Each gantry column is a hollow welded box with a window through both broad faces. We need the cross member that closes the box just below the window; the same piece closes it just above.

Datum is the column's vertical axis. The broad faces are 6.35 mm plates, 207.3 mm apart inside; the end plates are 947.3 mm apart inside. The window is 500 mm wide and centred. Upright plates line its two sides, leaving a narrow chamber between each of them and the end plate.

The carriage on top brakes with up to 3.5 kN, across the broad faces and about 2.2 m above the floor, shared by two columns. The faces must not spread or buckle toward each other at the window. Indoors, wood dust, painted. 480 a year.

The window cuts away more than half the width of each broad face, so what remains has to be held at its spacing just where the cut begins. A strip only as wide as the window would leave the two side chambers without a tie. This plate therefore runs right across, 207.3 x 947.3 mm, and meets both faces and both end plates as a full diaphragm.

It is laser-cut from S235, 6.35 mm thick like the faces, so it nests on the same sheet and welds to them with equal heat. It stays flat: the welds to the faces hold both long edges, and a fold would add nothing.

Two 40 mm holes lie 370 mm either side of the centre, inside the side chambers. They vent spaces that the welds would otherwise close.

The model, in FreeCAD:

```python
"""Column sill. Sill and lintel run right across the column as its diaphragms"""

import FreeCAD as App
import Part
from FreeCAD import Vector

T6 = 6.35
COL_W = 220
COL_D = 960
COL_INSIDE = COL_W - 2 * T6

t = T6
width = COL_INSIDE
depth = COL_D - 2 * T6
bores = [(0, -370, 40), (0, 370, 40)]

plate = Part.makeBox(width, depth, t, Vector(-width / 2, -depth / 2, 0))
holes = [Part.makeCylinder(d / 2, t + 2, Vector(x, y, -1)) for x, y, d in bores]

result = plate.cut(holes)
Part.show(result)
```
